- Right-hand foot of a desktop equipment rack. It holds one post and carries its load to the desk.
- Datum: x = 0 at the post's outer side face, inboard positive; y = 0, z = 0 where the post's front face line meets the foot's underside, forward and up positive.
- Post: 32 mm deep, leaning back 10°, lowest point at z 2.7. It has M5 threads along x at (y −16.7, z 25.4) and (y −27.1, z 84.5), reached from outside.
- Two push-in rubber feet: 22 mm pad, 7 mm stem, 2.4 mm neck, at x 11, y −16 and −269.
- Equipment begins at x 24.5. Stay between y +20 and −310, and 20 mm clear of an earth bolt at y −35, z 129.
- Load: 245 N down and 40 N m backward from the post, taken midway between its two threads; 163 N up at the rear foot.
- Dry rooms; the joint must conduct.
- 3,000 a year, plus 3,000 mirror images.

The post tries to rotate backward, so the foot needs a deep wall beside it and a floor for the pads. One L of 2 mm DC01 steel does both, and its floor clears the post by 0.7 mm.

The two screws are 60 mm apart, so the moment loads each with 40 / 0.060 = 667 N. The wall is 102 mm high there and slopes to 53 mm at the rear, where bending fades. Its front edge leans with the post.

The floor is 26 mm wide overall, enough for the 22 mm pads, and stops 0.5 mm short of the equipment. The rear pad, 12 mm from the middle of the wall's thickness, bends a strip about 40 mm wide to 163 × 12 / 26.7 = 73 MPa.

Countersinks of 9.4 mm on 7 mm holes centre the screws without play and leave a 0.8 mm land. They stay bare to conduct; the rest is powder coated.

The sloping outline suits laser cutting. One cut blank makes both hands: it is countersunk on the face that will be outside, then folded away from that face.

The part in FreeCAD (millimetres):

```python
"""Foot bracket right. L-section foot with a sloping wall. Origin: its outer lower edge, under the post's face.

x is positive outboard here, and the brief's x = 0 lies at x = -2.
"""

from math import cos, radians, sin, tan
import FreeCAD as App
import Part
from FreeCAD import Vector

T = 2
BEND_R = 1.5
OUTER_R = BEND_R + T
LEAN = 10  # the posts lean back over the feet
RISE = 57  # of the first unit above the underside of the brackets
SEAT_D, SEAT_HOLE = 9.4, 7  # 90 degrees, for DIN 965 heads; the wide hole leaves a land of 0.8
SIDE_SCREWS = (-30, 30)
SIDE_SCREW_BACK = 12
BRACKET_LENGTH = 293
NOSE = 5  # ahead of the post's face
TAIL = NOSE - BRACKET_LENGTH
FLOOR_FLANGE = 26
WALL_HEIGHT = 102
CORNER_R = 6
FOOT_IN = FLOOR_FLANGE / 2
FOOT_PLACES = (-16, -269)
SIN, COS, TAN = (f(radians(LEAN)) for f in (sin, cos, tan))
PEAK = NOSE - (WALL_HEIGHT - OUTER_R) * TAN
WALL_CORNERS = [(PEAK, WALL_HEIGHT), (TAIL, WALL_HEIGHT - (PEAK - TAIL) * TAN)]
WALL_HOLES = [(-RISE * TAN - up * SIN - SIDE_SCREW_BACK * COS, RISE + up * COS - SIDE_SCREW_BACK * SIN) for up in SIDE_SCREWS]
STEM_D = 7


def edges_at(shape, middles):
    """The edges of the shape that have their middle at one of the points."""
    return [e for e in shape.Edges if any(e.CenterOfMass.distanceToPoint(m) < 0.01 for m in middles)]


bend_centre = Vector(-OUTER_R, NOSE, OUTER_R)
bend_middle = Vector(cos(radians(45)), 0, -sin(radians(45)))
p1 = Vector(-FLOOR_FLANGE, NOSE, 0)
p2 = Vector(-OUTER_R, NOSE, 0)
p3 = Vector(0, NOSE, OUTER_R)
p4 = Vector(-T, NOSE, OUTER_R)
p5 = Vector(-OUTER_R, NOSE, T)
p6 = Vector(-FLOOR_FLANGE, NOSE, T)
profile = Part.Wire([
    Part.LineSegment(p1, p2).toShape(),
    Part.Arc(p2, bend_centre + bend_middle * OUTER_R, p3).toShape(),
    Part.LineSegment(p3, p4).toShape(),
    Part.Arc(p4, bend_centre + bend_middle * BEND_R, p5).toShape(),
    Part.LineSegment(p5, p6).toShape(),
    Part.LineSegment(p6, p1).toShape(),
])
flange = Part.Face(profile).extrude(Vector(0, -BRACKET_LENGTH, 0))
flange = flange.makeFillet(CORNER_R, edges_at(flange, [Vector(-FLOOR_FLANGE, y, T / 2) for y in (NOSE, TAIL)]))

# Wall: its front edge leans with the post, and its top edge is square to that
outline = [(NOSE, OUTER_R), *WALL_CORNERS, (TAIL, OUTER_R), (NOSE, OUTER_R)]
wall = Part.Face(Part.makePolygon([Vector(0, y, z) for y, z in outline])).extrude(Vector(-T, 0, 0))
wall = wall.makeFillet(CORNER_R, edges_at(wall, [Vector(-T / 2, y, z) for y, z in WALL_CORNERS]))

bracket = flange.fuse(wall).removeSplitter()
for y, z in WALL_HOLES:
    place, inward = Vector(0, y, z), Vector(-1, 0, 0)
    hole = Part.makeCylinder(SEAT_HOLE / 2, T, place, inward)
    seat = Part.makeCone(SEAT_D / 2, 0, SEAT_D / 2, place, inward)
    bracket = bracket.cut(hole.fuse(seat))

# Holes for the rubber feet
for y in FOOT_PLACES:
    bracket = bracket.cut(Part.makeCylinder(STEM_D / 2, T, Vector(-FOOT_IN, y, 0)))

result = bracket
Part.show(result)
```
